Inside a drone's closed nose, above the main board, we need one carrier for the flight electronics and the camera, which lifts out as a unit.

Datum: the midpoint between the two rear posts, at the posts' tops.
- Four M3 posts: 88 mm to each side, at 0 and 58 mm ahead.
- A battery socket, 70 mm wide, stands up between the rear posts and reaches 3 mm ahead of the datum.
- On top, held by foam tape: flight controller 70 x 48 mm, receiver and power module 30 x 44 mm each; 185 g together.
- Camera, 90 g: its flat back lies 120 mm ahead and 53 mm down, with M3 threads 34 mm to each side. Its two leads leave the back's middle.
- Three thin leads rise to the receiver, on the right.
- The nose is 222 mm wide inside at 77 mm ahead, and narrows forward.

The nose is dry. Build rate: 300 a year.

Electronics lie flat and the camera looks forward, so a sheet with one bend serves both. It is 1.5 mm 5052, laser-cut, bent at 1.5 mm inside radius and tumbled. The parts weigh only 275 g, and the nose is dry, so it needs neither ribs nor a coating.

The flat part is 190 mm wide at the posts and tapers forward with the nose to the 88 mm wide tab. Its rear edge is cut back to 14 mm ahead of the datum, which clears the battery socket by 11 mm, while two ears reach back to the rear posts.

The tab hangs 74 mm down. It has two 3.4 mm holes for the camera's screws and a 12 mm hole between them for its leads. A 14 mm hole in the flat part, on the right, takes a grommet for the receiver's leads, so that they don't rub on a cut edge.

The model, in CadQuery:

```python
"""Avionics tray. The origin lies 226 behind the brief's datum, at the same height; forward is -y, and right is -x."""

import cadquery as cq

THIN_GROMMET = (14, 10, 18, 1.5)
WINDOW_Z = 578
BOARD_Z = 614
MAIN_BOARD = (196, 88, 2.4)
TRAY_POSTS = ((88, -226), (88, -284))
POST_H = 15
TRAY_T, TRAY_FRONT, TRAY_TAB, TRAY_DROP, CAMERA_SCREW_X = 1.5, -346, 44, 74, 34
TRAY_OUTLINE = ((TRAY_TAB, -332), (95, -292), (95, -219), (78, -219), (62, -240))
TRAY_WAY = (-58, -306)
SIDES = (-1, 1)
CLEARANCE = {3: 3.4, 4: 4.5, 5: 5.5, 6: 6.6, 8: 9}


def whole(half):
    return [*half, *((-x, y) for x, y in reversed(half) if x)]


TRAY_Z = BOARD_Z + MAIN_BOARD[2] + POST_H

TRAY_HOLES = [(s * x, y) for x, y in TRAY_POSTS for s in SIDES]

back, tab = TRAY_FRONT + TRAY_T, TRAY_OUTLINE[0][1]
section = [(tab, 0), (back, 0), (back, -TRAY_DROP), (TRAY_FRONT, -TRAY_DROP), (TRAY_FRONT, TRAY_T), (tab, TRAY_T)]

plate = (
    cq.Workplane("XY")
    .polyline(whole(TRAY_OUTLINE)).close()
    .extrude(TRAY_T)
    .edges("|Z and (not <Y)").fillet(4)
    .faces(">Z").workplane(origin=(0, 0, 0))
    .pushPoints(TRAY_HOLES).hole(CLEARANCE[3])
    .faces(">Z").workplane(origin=(0, 0, 0))
    .pushPoints([TRAY_WAY]).hole(THIN_GROMMET[0])
)

flange = (
    cq.Workplane("YZ")
    .polyline(section).close()
    .extrude(TRAY_TAB, both=True)
    .edges(cq.selectors.NearestToPointSelector((0, back, 0))).fillet(TRAY_T)
    .edges(cq.selectors.NearestToPointSelector((0, TRAY_FRONT, TRAY_T))).fillet(2 * TRAY_T)
    .faces("<Y").workplane(origin=(0, 0, 0))
    .pushPoints([(0, WINDOW_Z - TRAY_Z)]).hole(12)
    .faces("<Y").workplane(origin=(0, 0, 0))
    .pushPoints([(s * CAMERA_SCREW_X, WINDOW_Z - TRAY_Z) for s in SIDES]).hole(CLEARANCE[3])
)

result = plate.union(flange)
```
